A cover is wanted for the small finger drive on the back of a powered hand. It takes knocks but no working load.

Measure from the motor's axis, and along it from the motor's front face. The motor is 22 mm across and runs from 0 to 60. Its bracket and crank fill −18 to 0: the bracket up to 13.5 mm from the axis, and at its foot 15 mm toward the wrist; the crank, with the eye of its link, sweeps up to 14.5 mm. The cover's rim rests on a floor 12.5 mm from the axis, toward the hand. That floor begins at the motor's face; from −18 to −9 the bracket's foot ends 1 mm past the axis toward the fingers, and the rest is open for the link.

On the finger side a 2 mm link, 5 mm wide, swings out past the rim between −13 and −10. On the wrist side a 3 mm cable comes in and turns along the wall to a clamp at 20.5 to 24.5, which stands 6.2 mm above the rim and reaches 18.7 mm from the axis. On that side too, 17.2 mm from the axis, the floor has two posts for 2.2 mm tapping screws at 5 and 56, 2.5 mm above the rim. A circuit board stands on edge there from 9 to 57, 15.2 to 16.2 mm from the axis and up to 22.5 mm above the rim; its guides are open at the top, and the cover must keep it in.

It must come off for repairs. Quantity 150 a year.

A thin closed box with two odd openings, 150 times a year, is a job for sintered PA12. The wall is 1.6 mm, and 1.4 mm across the bevel. On the finger side the corner of the room inside lies at x = 97.8, which keeps 1.6 mm down to the rim; at x = 99 the wall would thin there to 0.9 mm, too little for knocks.

The length follows what is inside. Bracket and motor take 78 mm, and with 0.4 mm of air and a wall at each end the lid is 82 mm long. Its rounded top clears the bracket by 0.9 mm and the link's eye by 0.4 mm. It passes the circuit board's edge by 0.2 mm, and so keeps the board in its guides. Overall it is 38 mm wide and 28.5 mm high.

The link needs a slot through the finger side, because at mid-stroke it would cut into the wall near the rim. I open it from −14 to −9, which leaves the link 1 mm on each side, and make it 14.5 mm high. Opened over the whole crank, from −18.4 to −5.1, it would be 13.3 mm wide, and a fingertip could get in and be caught by the driven crank. The narrow slot alone does not keep a fingertip out: under the rim, where the floor is missing, a gap of 13 by 9 mm stays open round the link. So I ask the bracket's designer to run its foot on by 13 mm, to the finger-side wall, from −18 to −14 and level with the rim, which leaves the link 5 mm there too. It must stand no higher, because the head of the screw that joins link and crank passes 0.9 mm above it. Until the bracket has that foot, a fingertip can still reach the crank from under the rim. The slot for the cable runs from 9.5 to 24.8. Both slots reach the rim, so the lid lifts straight off with link and cable in place. At mid-stroke the crank's tip passes the rim by only 0.3 mm; with the hand open it is over 5 mm clear.

Two screws through the wrist-side wall hold it. One end is bevelled by 2.5 mm and the other rounded to 1.2 mm.

The model, in CadQuery:

```python
"""Pod lid. The motor's axis runs along z at x = 85, y = -48; its front face is z = -34, and its body lies toward +z. x points to the fingers, y to the hand."""

import math
import cadquery as cq

PRINT_PLAY = 0.3
POD_PROFILE = [(76, -54, 10), (86, -46, 18), (100, -47, 4), (101, -35.5, 0), (66, -35.5, 0)]
POD_Z = (-54, 28)
POD_WALL = 1.6
POD_FLOOR_Y = -33.5
POD_BEVEL = 2.5
LINK_SLOT_Z = (-48, -43)  # leaves the link 1 mm on each side, too narrow for a fingertip; under the rim it takes the bracket's longer foot to keep one out
JUNCTION, JUNCTION_Z, SLEEVE = (5, 5, 14), -2, (3, 4.2, 4)  # plug and relief sleeves of the orange cable


def tangents(circles):
    """The straight runs of a line laid round circles (x, y, r) in turn: to the left round r > 0, to the right round r < 0, through a corner at r = 0."""
    runs = []
    for (x0, y0, r0), (x1, y1, r1) in zip(circles, circles[1:]):
        heading = math.atan2(y1 - y0, x1 - x0) - math.asin((r1 - r0) / math.hypot(x1 - x0, y1 - y0))
        right = cq.Vector(math.sin(heading), -math.cos(heading))
        runs.append((cq.Vector(x0, y0) + right * r0, cq.Vector(x1, y1) + right * r1))
    return runs


def raised(circles, z0, z1):
    """The inside of a closed line laid counterclockwise round the circles, drawn out from z0 to z1."""
    runs = tangents([*circles, circles[0]])
    line = cq.Workplane("XY", origin=(0, 0, z0)).moveTo(runs[0][0].x, runs[0][0].y)
    for k, (a, b) in enumerate(runs):
        line = line.lineTo(b.x, b.y)
        c = runs[(k + 1) % len(runs)][0]
        if (c - b).Length > 1e-6:
            line = line.tangentArcPoint((c.x, c.y), relative=False)
    return line.close().extrude(z1 - z0)


def slab(x, y, z):
    return cq.Workplane("XY", origin=(x[0], y[0], z[0])).box(x[1] - x[0], y[1] - y[0], z[1] - z[0], centered=False)


LID_SCREWS = [(-38, z) for z in (-29, 22)]  # y, z
POD_REAR = POD_PROFILE[-1][0] + POD_WALL + 0.2
POD_EYE = cq.Vector(POD_REAR + JUNCTION[0] / 2, POD_FLOOR_Y - 2 - JUNCTION[1] / 2, JUNCTION_Z - JUNCTION[2] / 2 - 0.5 - SLEEVE[2])  # takes the orange cable's pull off its plug


def make_pod_lid():
    rear = POD_PROFILE[-1][0]
    room = (
        raised([*((x, y, r - POD_WALL) for x, y, r in POD_PROFILE[:3]), (97.8, -30, 0), (rear + POD_WALL, -30, 0)], POD_Z[0] + POD_WALL, POD_Z[1] - POD_WALL)  # 97.8 keeps the finger side's wall full down to the rim
        .faces(">Z").edges("not >Y").chamfer(POD_BEVEL - 1.2)
    )
    screws = cq.Workplane("YZ", origin=(rear, 0, 0)).pushPoints(LID_SCREWS).circle(2.5 / 2).extrude(3)
    return (
        raised(POD_PROFILE, *POD_Z)
        .faces("<Z").edges("not >Y").fillet(1.2)
        .faces(">Z").edges("not >Y").chamfer(POD_BEVEL)
        .cut(room)
        .cut(slab((94, 110), (-50, -30), LINK_SLOT_Z))  # the link comes out
        .cut(slab((60, 70), (-43, -30), (POD_EYE.z - 11, POD_EYE.z + SLEEVE[2] + PRINT_PLAY)))  # the orange cable goes in
        .cut(screws)
    )


result = make_pod_lid()
```
